Three slides find their home position when a steel flag passes a proximity switch. One flag design should suit all three places, 360 a year.

The flag's sensed surface runs 2 mm from the switch, and all distances start from that surface or from the mounting face.

- Table and lifting head: two M4 threads in the mounting face, 12 and 24 mm from the sensed surface. The switch is 18 mm wide and centred 32 mm out from the face on the table, 62 mm out on the head. At least 15 mm of its width must be covered.
- Plunging slide: two M4 threads, 46 and 60 mm from the sensed surface. The switch's nose begins 20 mm behind the mounting face and needs 10 mm of cover.
- Slides pass at up to 100 mm/s.
- Damp dust; no load beyond knocks.

The places differ in which way the flag must reach, so an angle with two unequal legs serves them all: either leg can be the foot, and the other is then the flag. The switches sense metal, and 2 mm DC01 is magnetic, cheap and stiff enough. It is laser cut, folded once and zinc plated against the damp.

The head sets the long leg. Its switch spans 53 to 71 mm from the face, and a 70 mm leg covers 17 mm of it. On the table the same leg covers the whole switch.

On the plunging slide the long leg is the foot. The short one, 36 mm overall, reaches 34 mm behind the face and covers 14 mm of the nose.

Each leg has its own pair of 4.5 mm holes, 12 mm apart on the short one and 14 mm on the long. The strip is 14 mm wide, so at full speed the switch sees it for about 0.14 s.

The part in build123d (millimetres):

```python
"""Switch dog: the flag. The outer faces of its long and short legs lie at x = 0 and y = 0; on table and head these are the sensed surface and the mounting face.

On the plunging slide the inner faces serve: it is mounted at x = 2 and sensed at y = 2, so the holes at y = 48 and 62 lie 46 and 60 from the sensed surface.
"""

from dataclasses import dataclass, replace
from build123d import *

PX, NX = Vector(1, 0, 0), Vector(-1, 0, 0)
PY = Vector(0, 1, 0)
UP = Vector(0, 0, 1)
ADD, CUT = Mode.ADD, Mode.SUBTRACT
CLEARANCE = {3: 3.4, 4: 4.5, 5: 5.5, 6: 6.6, 8: 9, 10: 11, 12: 13.5}
COUNTERBORE = {4: 8, 5: 10, 6: 11, 8: 15, 12: 20}
SHEET = 1.5
THICK_SHEET = 2


def spread(half):
    return -half, half


def frame(origin, z, x=None):
    """A place whose z points along a direction."""
    return Plane(origin, x_dir=x or (PY if abs(Vector(z).X) > 0.9 else PX), z_dir=z).location


@dataclass(frozen=True, eq=False)
class Bolts:
    """Like screws. Each spot lies on the face that holds the thread, with z toward the head; grip is what they clamp."""
    body: str
    d: int
    length: int
    grip: float
    spots: tuple
    button: bool = False

    @property
    def name(self):
        return f"{'Button' if self.button else 'Cap'} screw M{self.d}x{self.length}"

    def moved(self, *places):
        return replace(self, spots=tuple(place * spot for place in places for spot in self.spots))

    def within(self, place):
        return self.moved(place.inverse())


def pattern(d, length, grip, way, points, button=False):
    return Bolts("", d, length, grip, tuple(frame(p, way) for p in points), button)


DOG_LEGS, DOG_W, DOG_HOLES = (36, 70), 14, ((12, 24), (48, 62))
DOG_FOOT_BOLTS = pattern(4, 10, THICK_SHEET, PY, [(x, 0, 0) for x in DOG_HOLES[0]], True)
DOG_BLADE_BOLTS = pattern(4, 10, THICK_SHEET, NX, [(THICK_SHEET, y, 0) for y in DOG_HOLES[1]], True)
LOW = (Align.CENTER, Align.CENTER, Align.MIN)


def across(axis, at):
    """The sketch plane square to an axis, and the way along it: X is drawn in y, z; Y in x, z; Z in x, y."""
    return {"X": (Plane.YZ.offset(at), PX), "Y": (Plane.XZ.offset(-at), PY), "Z": (Plane.XY.offset(at), UP)}[axis]


def outline(corners):
    """A sketch through corners (u, v) or (u, v, radius)."""
    with BuildSketch() as sketch:
        Polygon(*[c[:2] for c in corners], align=None)
        for u, v, radius in (c for c in corners if len(c) == 3):
            fillet(sketch.vertices().sort_by_distance((u, v, 0))[0], radius)
    return sketch.sketch


def prism(axis, span, corners, mode=ADD):
    plane, way = across(axis, min(span))
    extrude(plane * outline(corners), abs(span[1] - span[0]), dir=way, mode=mode)


def rods(places, d, span, mode=ADD):
    """Cylinders along the z of each place."""
    with Locations(*[place * Pos(0, 0, min(span)) for place in places]):
        Cylinder(d / 2, abs(span[1] - span[0]), align=LOW, mode=mode)


def clear(origin, *patterns, sunk=0):
    """Clearance holes for these screws; sunk counterbores them up to that height above the joint."""
    for bolts in patterns:
        places = bolts.within(origin).spots
        rods(places, CLEARANCE[bolts.d], (0, bolts.grip), CUT)
        if sunk:
            rods(places, COUNTERBORE[bolts.d], (bolts.grip, sunk), CUT)


def folded(axis, span, skin, t=SHEET, radii=None):
    """Sheet bent along a line of corners; the metal lies to the left of it. The inside radius is one thickness unless given."""
    corners = [Vector(*c) for c in skin]
    lefts = [UP.cross(b - a).normalized() for a, b in zip(corners, corners[1:])]
    near, far = [skin[0]], [tuple(corners[0] + lefts[0] * t)[:2]]
    for corner, a, b, radius in zip(corners[1:], lefts, lefts[1:], radii or [t] * len(skin)):
        inward = a.cross(b).Z > 0
        other = corner + (a + b) * t / (1 + a.dot(b))
        near.append((corner.X, corner.Y, radius + t * inward))
        far.append((other.X, other.Y, radius + t * (not inward)))
    prism(axis, span, near + [skin[-1], tuple(corners[-1] + lefts[-1] * t)[:2]] + far[::-1])


with BuildPart() as dog:
    folded("Z", spread(DOG_W / 2), [(0, DOG_LEGS[1]), (0, 0), (DOG_LEGS[0], 0)], THICK_SHEET)
    clear(Pos(), DOG_FOOT_BOLTS, DOG_BLADE_BOLTS)

result = dog.part
```
